Please design the left side wall between cabinet air and outside air in a door-mounted air conditioner. Datum: x from the unit's centreline, y back from its front, z up from its underside.

- Partition: stepped, with its front face at y = 80 below z = 145 and at y = 50 above. Its side flanges end at x = -101, as do the roof's, which reach up to z = 376. The partition's have 3.3 mm rivet holes at y = 88.5, z = 35 and 130, and at y = 58.5, z = 175, 260 and 345; the roof's at y = 65 and 105, z = 367.5.
- Base: top at z = 15, with a 3.6 mm rivet hole at x = -93.5, y = 106.
- Rear panel: inner face at y = 121.8, held by M3 screws at x = -92, z = 27, 135, 243 and 351. Its 3 mm seal covers x = -102 to -82 and must close to 2.0.
- Cover: slides on from the front, its top's inner face at z = 379. Its rear edge must pass over the panel's top flange, which starts at y = 102 and is 377.7 high.
- Sealant: a silicone bead, gunned along the inside once the frame is riveted, shuts its seams and bend reliefs.

The unit weighs 7.3 kg and sees 5 g on a lorry; this wall has four of the eight panel screws. IP55, 3,000 a year.

One sheet has to follow the stepped partition, carry the rear panel and guide the cover. I use 1 mm galvanised steel, laser cut and bent, so the stepped outline costs no tool.

The front edge runs at y = 80 below and y = 50 above, so the wall laps the partition's side flanges both below and above the step. At the rear a 20 wide flange, with its face at y = 119.8, backs the seal and leaves it 2.0 over the inner 17.8 of its width. The outer 2.2 lies over the bend's curve, where the seal is squeezed less.

Four 5.4 mm holes in that flange take clinched M3 posts, which stop the panel at that gap. Each carries 7.3 x 9.81 x 5 / 8 = 45 N of shear, or 45 / (5.4 x 1) = 8 MPa of bearing in the sheet.

A foot turned inward is riveted to the base. The top edge ramps up to z = 378.4 and stays there until y = 98. It lifts the cover's edge 0.7 above the panel's flange, which the edge could otherwise catch.

CAD program (FreeCAD, mm):

```python
"""Left wall."""

import FreeCAD as App
import Part
from FreeCAD import Vector

D = 123
H = 380
T, THICK, BEND_R = 1.0, 1.2, 1.2
LIP = 15
RUNNER_Z = H - T - 0.6
RIVET_HOLE, RIVET_CLEAR = 3.3, 3.6  # the wider one lies under the head
FLOOR, STEP, ROOF = 15, 146, 376
UPPER_Y, LOWER_Y, FRAME_Y = 50, 80, 119.8
WALL_X, OPEN_X, OPEN_TOP = 101, 82, 361
FIX_X = 92
PANEL_Z = (27, 135, 243, 351)
PANEL_POST = (5.4, 3, 3)
LEFT = Vector(-1, 0, 0)
BACK = Vector(0, 1, 0)
DOWN = Vector(0, 0, -1)

outer = -(WALL_X + T)

PANEL_SEATS = [Vector(-FIX_X, D, z) for z in PANEL_Z]
WALL_RIVETS = [Vector(outer, y + 8.5, z) for y, z in
               [(LOWER_Y, 35), (LOWER_Y, 130), (UPPER_Y, 175), (UPPER_Y, 260), (UPPER_Y, 345)]]
ROOF_RIVETS = [Vector(outer, y, ROOF - 8.5) for y in (65, 105)]
HEEL_RIVETS = [Vector(outer + 8.5, 106, FLOOR - THICK)]


def folded(corner, a, b, along, t=T, r=BEND_R):
    """Sheet with one square bend: legs a and b run from its outer corner, extruded by along."""
    u, v = Vector(a).normalize(), Vector(b).normalize()
    diagonal = (u + v).normalize()
    centre = corner + (u + v) * (r + t)
    p = [
        corner + a,
        corner + u * (r + t),
        corner + v * (r + t),
        corner + b,
        corner + b + u * t,
        corner + v * (r + t) + u * t,
        corner + u * (r + t) + v * t,
        corner + a + v * t,
    ]
    profile = Part.Wire([
        Part.LineSegment(p[0], p[1]).toShape(),
        Part.Arc(p[1], centre - diagonal * (r + t), p[2]).toShape(),
        Part.LineSegment(p[2], p[3]).toShape(),
        Part.LineSegment(p[3], p[4]).toShape(),
        Part.LineSegment(p[4], p[5]).toShape(),
        Part.Arc(p[5], centre - diagonal * r, p[6]).toShape(),
        Part.LineSegment(p[6], p[7]).toShape(),
        Part.LineSegment(p[7], p[0]).toShape(),
    ])
    return Part.Face(profile).extrude(along)


def pierce(shape, seats, facing, d, depth=8):
    return shape.cut([Part.makeCylinder(d / 2, depth, p - facing * (depth / 2), facing) for p in seats])


rear, heel = FRAME_Y - 3, LOWER_Y + LIP
runner = [(heel + 5, ROOF), (heel + 3, RUNNER_Z), (UPPER_Y + 20, RUNNER_Z)]  # the cover rides up on it
outline = [(LOWER_Y, FLOOR), (heel, FLOOR), (heel, FLOOR + 3), (rear, FLOOR + 3), (rear, ROOF), *runner, (UPPER_Y, ROOF),
           (UPPER_Y, STEP - T), (LOWER_Y, STEP - T), (LOWER_Y, FLOOR)]
plate = Part.Face(Part.makePolygon([Vector(outer, y, z) for y, z in outline])).extrude(Vector(T, 0, 0))

rear_flange = folded(Vector(outer, FRAME_Y, FLOOR + 3), Vector(0, heel - FRAME_Y, 0), Vector(-OPEN_X - outer, 0, 0),
                     Vector(0, 0, OPEN_TOP - 0.5 - (FLOOR + 3)))
heel_flange = folded(Vector(outer, heel + 2, FLOOR), Vector(0, 0, STEP - FLOOR), Vector(LIP, 0, 0),
                     Vector(0, rear - 1 - (heel + 2), 0))

wall = plate.fuse([rear_flange, heel_flange]).removeSplitter()
wall = pierce(wall, WALL_RIVETS + ROOF_RIVETS, LEFT, RIVET_CLEAR)
wall = pierce(wall, HEEL_RIVETS, DOWN, RIVET_HOLE)
wall = pierce(wall, PANEL_SEATS, BACK, PANEL_POST[0], 10)

result = wall
Part.show(result)
```
